The middle section of a micro servo's case, 19.8 × 8.4 mm outside, carries the gear train on top and the motor and circuit board below. Take its foot as height 0 and x from its middle; the gears need a deck at 8.0, raised to 8.1 under those at x −1.35. A 6 × 10 mm motor comes from below at x 5.88, its front face at 6.9, with a 2.2 mm nose. Steel pins of 0.8 mm stand at x −1.35 (from 5.45 up, heavily side-loaded) and 2.73 (from 7.2 up). At x −5.75 a 2.7 mm journal turns under 16 N, with a 3.5 mm flange whose underside is at 7.5. The board's top is at −3.2, with 0.7 mm holes at x −2.5, y ±2.4, and a 6 mm sensor stands on it under the journal. The cover below is 7.1 mm wide inside. Screws of 0.9 mm pass at (±8.85, ±3.2), through 1.9 mm bosses in that cover, and 0.7 mm dowels enter the deck at x −3.5 and 3.9, y ±3.3. We need 60,000 a year.

Gear centres matter most here, so one nylon moulding holds the foot of every axis and one tool sets the distances there. The top cover holds the upper ends of the pins and the output, so its tool must keep the same distances, and the dowels bring the two in line. The deck is 1.1 mm thick. Under the journal and the loaded pin it grows bosses, which give 1.6 mm of bearing and 2.65 mm of pin seat. The other pin overlaps the motor below, so its seat is only 0.8 mm deep.

The pin seats are hexagons 0.74 mm across flats. Their flats crush as the 0.8 mm pins go in, which is easier on the plastic than a tight round hole. The motor has a 6.05 mm seat, 3 mm deep, with room for glue.

Below the deck the room is 6.2 mm wide, so the motor passes on its way in. The sensor is 2.4 mm tall and stays 0.2 mm below the lips. Four posts reach down to the board, and two end in pilots pressed into its holes. Lips 0.6 mm deep locate the lower cover. Screw holes are drafted from both ends.

The model, in FreeCAD:

```python
"""Middle case. z = 0 is the seam with the bottom cover."""

import math

import FreeCAD as App
import Part
from FreeCAD import Vector

CASE_L = 19.8
CASE_W = 8.4
CORNER_R = 0.5
DRAFT = 0.5
SEAM_Z = 6.5
DECK_Z = 14.5
LEAD_IN = 0.1
MESH_CENTRES = (3.15, 4.08, 4.4, 4.4, 4.4)
OUTPUT_X = -5.75
PIN_A_X = OUTPUT_X + MESH_CENTRES[4]
PIN_B_X = PIN_A_X + MESH_CENTRES[1]
MOTOR_X = PIN_B_X + MESH_CENTRES[0]
GEAR_GAP = 0.15
END_PLAY = 0.08
PAD_H = 0.1
PAD_D = 1.9
PIN_D = 0.8
PIN_A_Z = 11.95
PIN_B_Z = 13.7
RUN = 0.02
SLIDE = 0.01
PLAY = 0.05
PRESS, HEX_PRESS = 0.03, 0.06  # pilots in the board, and pins in their hexagons; neither holds by friction alone, as the covers trap pins and board
COUPLING_D = 2.7
BEARING_Z = 12.4
BEARING_BOSS_D = 4.1
THRUST_D = 3.5
THRUST_Z = 14.0
DOWEL_X = (-3.5, 3.9)
DOWEL_Y = 3.3
DOWEL_D = 0.7
DOWEL_L = 0.7
SCREW_PITCH_X, SCREW_PITCH_Y = 17.7, 6.4
SCREW_HOLE_D = 1.0
SCREW_BOSS_D = 1.9
DECK_T, ROOM_W, SEAT_H, SEAT_WALL, SEAT_CORNER_R = 1.1, 6.2, 3.0, 0.8, 0.3
LIP_L, LIP_H = SCREW_PITCH_X - SCREW_BOSS_D - 2 * PLAY, 0.6
POST_X, POST_Y, POST_L, POST_W = (-2.5, 2.45), 2.65, 1.2, 1.6
PILOT_Y, PILOT_D, PILOT_L = 2.4, 0.7, 0.9  # on the first pair of posts; they are pressed into the board
PIN_BOSS_D, PIN_BOSS_Z = 2.2, 11.4
SEAT_Z = DECK_Z - DECK_T
BOTTOM_WALL = 0.65
MOTOR_D = 6
MOTOR_L = 10
MOTOR_NOSE_D = 2.2
WASHER_T = 0.1
BOARD_TOP_Z = SEAT_Z - MOTOR_L - WASHER_T
PILOTS = [(POST_X[0], side * PILOT_Y) for side in (-1, 1)]


def draft_inset(height, angle=DRAFT):
    return height * math.tan(math.radians(angle))


def screw_places():
    return [(i * SCREW_PITCH_X / 2, j * SCREW_PITCH_Y / 2) for i in (-1, 1) for j in (-1, 1)]


def dowel_places():
    return [(x, side * DOWEL_Y) for x in DOWEL_X for side in (-1, 1)]


def rectangle(length, width, z, x=0, y=0):
    a, b = length / 2, width / 2
    corners = [(-a, -b), (a, -b), (a, b), (-a, b), (-a, -b)]
    return Part.makePolygon([Vector(x + u, y + v, z) for u, v in corners])


def rounded_rectangle(length, width, r, z):
    x, y = length / 2, width / 2
    k = r * (1 - math.sqrt(0.5))
    curves = [
        Part.LineSegment(Vector(r - x, -y, z), Vector(x - r, -y, z)),
        Part.Arc(Vector(x - r, -y, z), Vector(x - k, k - y, z), Vector(x, r - y, z)),
        Part.LineSegment(Vector(x, r - y, z), Vector(x, y - r, z)),
        Part.Arc(Vector(x, y - r, z), Vector(x - k, y - k, z), Vector(x - r, y, z)),
        Part.LineSegment(Vector(x - r, y, z), Vector(r - x, y, z)),
        Part.Arc(Vector(r - x, y, z), Vector(k - x, y - k, z), Vector(-x, y - r, z)),
        Part.LineSegment(Vector(-x, y - r, z), Vector(-x, r - y, z)),
        Part.Arc(Vector(-x, r - y, z), Vector(k - x, k - y, z), Vector(r - x, -y, z)),
    ]
    return Part.Wire([c.toShape() for c in curves])


def middle_room(r, z):
    """Outline of the room that the motor passes on its way in."""
    curves = [
        Part.LineSegment(Vector(OUTPUT_X, -r, z), Vector(MOTOR_X, -r, z)),
        Part.Arc(Vector(MOTOR_X, -r, z), Vector(MOTOR_X + r, 0, z), Vector(MOTOR_X, r, z)),
        Part.LineSegment(Vector(MOTOR_X, r, z), Vector(OUTPUT_X, r, z)),
        Part.Arc(Vector(OUTPUT_X, r, z), Vector(OUTPUT_X - r, 0, z), Vector(OUTPUT_X, -r, z)),
    ]
    return Part.Wire([c.toShape() for c in curves])


deck, seat = DECK_Z - SEAM_Z, SEAT_Z - SEAM_Z
mouth = seat - SEAT_H
d = draft_inset(deck)
case = Part.makeLoft([
    rounded_rectangle(CASE_L, CASE_W, CORNER_R, 0),
    rounded_rectangle(CASE_L - 2 * d, CASE_W - 2 * d, CORNER_R - d, deck),
], True, True)

# Lips that locate the bottom cover, and the room
lip_w = CASE_W - 2 * BOTTOM_WALL - PLAY
d = draft_inset(LIP_H, 2 * DRAFT)
lips = Part.makeLoft([
    rectangle(LIP_L - 2 * d, lip_w - 2 * d, -LIP_H),
    rectangle(LIP_L, lip_w, 0),
], True, True)
lips = lips.makeChamfer(LEAD_IN, [e for e in lips.Edges if e.CenterOfMass.z < -LIP_H + 0.01])
case = case.fuse(lips).removeSplitter()

room = Part.makeLoft([
    middle_room(ROOM_W / 2, -LIP_H),
    middle_room(ROOM_W / 2 - draft_inset(seat + LIP_H), seat),
], True, True)
seat_r = MOTOR_D / 2 + SEAT_WALL
room = room.cut(Part.makeCone(seat_r, seat_r + draft_inset(SEAT_H), SEAT_H, Vector(MOTOR_X, 0, mouth)))
case = case.cut(room)

# Seat of the motor
plug = Part.makeCylinder((MOTOR_D + PLAY) / 2, SEAT_H, Vector(MOTOR_X, 0, mouth))
plug = plug.makeFillet(SEAT_CORNER_R, [max(plug.Edges, key=lambda e: e.CenterOfMass.z)])
case = case.cut(plug)

# Posts that the board is clamped against, and its pilots
board_top = BOARD_TOP_Z - SEAM_Z
d = draft_inset(SEAT_Z - BOARD_TOP_Z)
added = []
for x in POST_X:
    for y in (-POST_Y, POST_Y):
        added.append(Part.makeLoft([
            rectangle(POST_L - 2 * d, POST_W - 2 * d, board_top, x, y),
            rectangle(POST_L, POST_W, seat, x, y),
        ], True, True))
for x, y in PILOTS:
    pilot = Part.makeCylinder((PILOT_D + PRESS) / 2, PILOT_L, Vector(x, y, board_top - PILOT_L))
    added.append(pilot.makeChamfer(2 * LEAD_IN, [min(pilot.Edges, key=lambda e: e.CenterOfMass.z)]))

# Deck: bosses, thrust pad, hexagonal pin seats that crush tight, coupling bearing, motor pilot, dowel holes
for x, boss_d, foot in ((OUTPUT_X, BEARING_BOSS_D, BEARING_Z), (PIN_A_X, PIN_BOSS_D, PIN_BOSS_Z)):
    height = SEAT_Z - foot
    foot_r = boss_d / 2 - draft_inset(height, 2 * DRAFT)
    added.append(Part.makeCone(foot_r, boss_d / 2, height, Vector(x, 0, foot - SEAM_Z)))
added.append(Part.makeCylinder(PAD_D / 2, PAD_H, Vector(PIN_A_X, 0, deck)))
case = case.fuse(added).removeSplitter()

holes = []
hex_r = (PIN_D - HEX_PRESS) / 2 / math.cos(math.pi / 6)
for x, top, foot in ((PIN_A_X, deck + PAD_H, PIN_A_Z), (PIN_B_X, deck, PIN_B_Z)):
    corners = [
        Vector(x + hex_r * math.cos(i * math.pi / 3), hex_r * math.sin(i * math.pi / 3), foot - SEAM_Z)
        for i in range(6)
    ]
    hexagon = Part.Face(Part.makePolygon(corners + corners[:1]))
    holes.append(hexagon.extrude(Vector(0, 0, top - (foot - SEAM_Z))))
    holes.append(Part.makeCone((PIN_D - LEAD_IN) / 2, (PIN_D + LEAD_IN) / 2, LEAD_IN, Vector(x, 0, top - LEAD_IN)))
holes.append(Part.makeCylinder((COUPLING_D + RUN) / 2, DECK_Z - BEARING_Z, Vector(OUTPUT_X, 0, BEARING_Z - SEAM_Z)))
holes.append(Part.makeCylinder(THRUST_D / 2 + GEAR_GAP, DECK_Z - THRUST_Z, Vector(OUTPUT_X, 0, THRUST_Z - SEAM_Z)))
holes.append(Part.makeCylinder((MOTOR_NOSE_D + SLIDE) / 2, DECK_T, Vector(MOTOR_X, 0, seat)))
for x, y in dowel_places():  # size for size
    depth = DOWEL_L + END_PLAY
    holes.append(Part.makeCylinder(DOWEL_D / 2, depth, Vector(x, y, deck - depth)))
screw_r = SCREW_HOLE_D / 2
mouth_r = screw_r + draft_inset(deck / 2)
for x, y in screw_places():  # screw holes, drafted from both sides
    holes.append(Part.makeCone(mouth_r, screw_r, deck / 2, Vector(x, y, 0)))
    holes.append(Part.makeCone(screw_r, mouth_r, deck / 2, Vector(x, y, deck / 2)))
for hole in holes:
    case = case.cut(hole)

result = case.removeSplitter()
Part.show(result)
```
